A rack panel's temperature readout needs a holder that goes in from the front, shows no fixings and can be freed from inside.

Datum: middle of the panel opening, on the panel's face; x across, y up, z back.

- Opening 70.9 x 28.9 mm in a coated steel wall 1.13 mm thick, with a 4 mm round notch centred at y -14.2.
- Flat face free for x ±50 and y ±19; up to 8 mm ahead of it.
- Circuit board 66 x 27 x 1.6 mm, with 3.2 mm holes at x ±29, y 4 for 2.9 x 9.5 mm tapping screws. It carries a digit block, 37.6 x 19 mm, centred and standing 8 mm forward.
- A 1 mm filter sheet, 76.4 x 30.6 mm, is stuck over the front and must be protected at its long edges.
- It must go in upright only, and not rattle.
- Air up to 50 °C, for years.
- 3,000 a year.

Snapping in without visible fixings calls for a springy plastic: V-0 ABS, injection moulded. A 77 x 36 mm bezel covers the opening and its notch. Rails 2.5 mm wide stand above and below the filter.

The end walls of the box behind are sprung arms, freed from the flange, each with a catch 1.17 mm proud of the opening. With a 1.8 mm wall and 15.5 mm lever, insertion strains it 1.5 x 1.8 x 1.17/15.5² = 1.3%. The sloped catch stays bent by 0.4 mm behind the wall, which takes up play at 0.5% strain; creep at 50 °C is to be tested.

Steel reaching through the flange forms the catches, so the mould draws straight. The filter covers these holes.

Four tapered ribs crush in the opening against rattle, and a key in the notch sets it upright. Two bosses with 2.3 mm pilots hold the board 7.6 mm behind the panel's face, with the digits inside the flange's opening.

The model, in CadQuery:

```python
"""Meter housing. z = 0 is the panel's face; the box runs back along +z."""

from math import radians, tan
import cadquery as cq

METER_CUT = (71.0, 29.0)
FIT = 0.3  # a side
BEZEL_W, BEZEL_H, BEZEL_T = 77.0, 36.0, 4.2
FLANGE_T, RAIL, RAIL_R = 2.0, 2.5, 1.5
BOX_W, BOX_H = METER_CUT[0] - 2 * FIT, METER_CUT[1] - 2 * FIT
BOX_D, BOX_WALL, BOX_R, ROOT_R = 7.0, 1.8, 0.8, 0.5
DRAFT, SHUT_OFF = 1.0, 3.0
ARM_ROOT, ARM_TIP, ARM_GAP = 11.0, -8.5, 1.5  # each end wall is a sprung arm
CATCH_W, CATCH, CATCH_LAND = 4.0, 1.1, 0.6
CATCH_Z = (0.85, 1.45)  # root and tip of the slope: the coated sheet holds each arm bent by 0.4
RIB_X, RIB_R, RIB_CRUSH = 22.0, 0.8, 0.03  # the coat adds to the crush
KEY_R, KEY_H = 1.5, 3.0  # a key in a notch of the opening lets the meter in upright only
BOSSES = [(x, 4.0) for x in (-29.0, 29.0)]  # above the middle, so that the board fits one way up
BOSS_D, BOSS_H, PILOT, PILOT_DEPTH = 6.3, 7.6, 2.3, 8.6
BLOCK_W = 37.6
BLOCK_H = 19.0
BLOCK_ROOM = 1.5


def drafted_block(width, height, depth, draft, radius=0.0):
    """A block from z = 0 to z = depth that narrows on the way, or widens if the draft is negative."""
    inset = abs(depth) * tan(radians(draft))
    near = cq.Sketch().rect(width, height)
    far = cq.Sketch().rect(width - 2 * inset, height - 2 * inset)
    if radius:
        near = near.vertices().fillet(radius)
        far = far.vertices().fillet(radius - inset)
    return cq.Workplane("XY").placeSketch(near, far.moved(cq.Location(cq.Vector(0, 0, depth)))).loft()


def housing_corings():
    """The steel that reaches through the flange to free the arms and form their catches."""
    inner, tip, (near, far) = BOX_W / 2 - BOX_WALL, METER_CUT[0] / 2 + CATCH, CATCH_Z
    width, length = tip - inner + 2 * FIT, ARM_ROOT - ARM_TIP + ARM_GAP
    slope = (
        cq.Workplane("XZ")
        .polyline([(0, near), (BOX_W / 2, near), (tip, far), (0, far)])
        .close()
        .extrude(BOX_H / 2, both=True)
    )
    return (
        drafted_block(width, length, -far - FLANGE_T, -SHUT_OFF)
        .translate((inner - FIT + width / 2, ARM_ROOT - length / 2, far))
        .cut(slope)
        .mirror("YZ", union=True)
    )


def housing_pilots():
    taper = PILOT_DEPTH / 2 * tan(radians(DRAFT))
    pilot = cq.Solid.makeCone(
        PILOT / 2 - taper, PILOT / 2 + taper, PILOT_DEPTH, cq.Vector(0, 0, BOSS_H - PILOT_DEPTH)
    )
    return cq.Workplane("XY").pushPoints(BOSSES).eachpoint(lambda loc: pilot.moved(loc))


# Bezel: a flange with a rail above and below the window
housing = drafted_block(BEZEL_W, BEZEL_H, -BEZEL_T, DRAFT).edges("|X and <Z").fillet(RAIL_R)
housing = housing.cut(
    drafted_block(BEZEL_W, BEZEL_H - 2 * RAIL, -BEZEL_T, -DRAFT).translate((0, 0, -FLANGE_T))
)

# Opening for the digits
housing = housing.cut(
    drafted_block(BLOCK_W + BLOCK_ROOM, BLOCK_H + BLOCK_ROOM, -FLANGE_T, -DRAFT, BOX_R)
)

# Box
box = drafted_block(BOX_W, BOX_H, BOX_D, DRAFT, BOX_R + BOX_WALL).cut(
    drafted_block(BOX_W - 2 * BOX_WALL, BOX_H - 2 * BOX_WALL, BOX_D, -DRAFT, BOX_R)
)
housing = housing.union(box)

# Bosses for the board
bosses = cq.Workplane("XY").pushPoints(BOSSES).circle(BOSS_D / 2).extrude(BOSS_H, taper=DRAFT)
housing = (
    housing.union(bosses)
    .edges("%CIRCLE")
    .filter(lambda e: abs(e.Center().z) < 1e-4 and abs(e.radius() - BOSS_D / 2) < 1e-4)
    .fillet(ROOT_R)
    .cut(housing_pilots())
)

# Crush ribs and key
rib = cq.Solid.makeCone(RIB_R, RIB_R / 4, BOX_D)
ribs = (
    cq.Workplane("XY")
    .rarray(2 * RIB_X, METER_CUT[1] + 2 * (RIB_CRUSH - RIB_R), 2, 2)
    .eachpoint(lambda loc: rib.moved(loc))
)
key = cq.Workplane(obj=cq.Solid.makeCone(KEY_R, KEY_R - 0.5, KEY_H, cq.Vector(0, -BOX_H / 2, 0)))
housing = housing.union(ribs).union(key)

# Arms, with catches that bear behind the sheet
root, tip, land = BOX_W / 2 - FIT, METER_CUT[0] / 2 + CATCH, CATCH_Z[1] + CATCH_LAND
catches = (
    cq.Workplane("XZ", origin=(0, ARM_TIP, 0))
    .polyline([(root, 0), (tip, 0), (tip, land), (root, BOX_D)])
    .close()
    .extrude(-CATCH_W)
    .mirror("YZ", union=True)
)
gap = drafted_block(BEZEL_W, ARM_GAP, BOX_D, -DRAFT).translate((0, ARM_TIP - ARM_GAP / 2, CATCH_Z[0]))
housing = housing.union(catches).cut(gap).cut(housing_corings())

result = housing
```
